Oil cylinder for the buoyancy engine of an underwater glider. A piston inside it follows the oil as a pump moves it in and out.

- The piston is 30 mm long, has seals for a 120 mm bore, and travels 88 mm. Allow 0.5 mm spare at each end. It is put in from the lid end, with a PTFE seal ring that nicks easily.
- One end sits in a pocket of the valve block, 126 mm across and 8 mm deep, and must be oil-tight there.
- The other end sits in a lid recess 126.2 mm across. Four rods outside the cylinder pull lid and block together.
- Pressure is low: 0.03 MPa at most across the wall.
- A magnet on the piston works switches stuck to the outside.
- Dry hull, hydraulic oil, thousands of strokes.
- 20 a year.

Pressure hardly matters. What counts is a round, smooth bore in line with its seat, and a thin wall the magnet can work through. Aluminium 6061 is non-magnetic and light. Bare, it is soft and would score under the piston's seal over thousands of strokes, so the part is hard anodised, about 25 µm thick, and the bore polished afterwards; all sizes hold after coating. I turn the part from thick tube, with bore, spigot and groove cut in one chucking.

The length is 88 + 30 + 2 × 0.5 = 119 mm. The outside is 125.92 mm, a close fit in the 126 mm pocket, which leaves a 2.96 mm wall.

A groove 2 mm wide and 1.12 mm deep, 3.5 mm from the end, takes a 1.5 mm O-ring and squeezes it by 23% in the pocket. The wall under the groove is still 1.84 mm, where 0.03 MPa gives about 1 MPa.

At the lid end the bore opens by 1 mm on the radius over 3 mm, which closes the PTFE ring gently as the piston enters. Small chamfers outside lead the cylinder into its pocket and lid.

CAD program (build123d, mm):

```python
"""Reservoir."""

from build123d import *

LEAD_IN = 0.5
TANK_BORE = 120
TANK_D = 126
STROKE = 88
PISTON = 30
PISTON_GAP = 0.5
TANK_LENGTH = STROKE + PISTON + 2 * PISTON_GAP
TANK_R = TANK_D / 2 - 0.04
SMALL_GROOVE_WIDE = 2
SMALL_GROOVE_DEEP = 1.12
SMALL_GROOVE_Z = 3.5
TANK_OUTSIDE = [(TANK_R - LEAD_IN, 0), (TANK_R, 1), (TANK_R, TANK_LENGTH - LEAD_IN), (TANK_R - LEAD_IN, TANK_LENGTH)]
TANK_INSIDE = [(TANK_BORE / 2, 0), (TANK_BORE / 2, TANK_LENGTH - 3), (TANK_BORE / 2 + 1, TANK_LENGTH)]


def half_section(outside, inside=None):
    """Half of a round piece from two rows of (radius, z) with z rising; a third number is the radius of the arc that ends there."""
    inside = inside or [(0, outside[0][1]), (0, outside[-1][1])]
    ends = [[(0, outside[k][1])] if inside[k][0] == 0 and inside[k][1] != outside[k][1] else [] for k in (-1, 0)]
    loop = outside + ends[0] + inside[::-1] + ends[1]
    with BuildSketch(Plane.XZ) as section:
        with BuildLine():
            for a, b in zip(loop, loop[1:] + loop[:1]):
                RadiusArc(a[:2], b[:2], b[2]) if len(b) == 3 else Line(a[:2], b)
        make_face()
    return section.sketch


def grooves(radius, places, wide, deep):
    with BuildSketch(Plane.XZ) as section:
        with Locations(*[(radius, z) for z in places]):
            Rectangle(2 * deep, wide)
    return section.sketch


with BuildPart() as reservoir:
    revolve(half_section(TANK_OUTSIDE, TANK_INSIDE), Axis.Z)
    revolve(grooves(TANK_R, [SMALL_GROOVE_Z], SMALL_GROOVE_WIDE, SMALL_GROOVE_DEEP), Axis.Z, mode=Mode.SUBTRACT)

result = reservoir.part
```
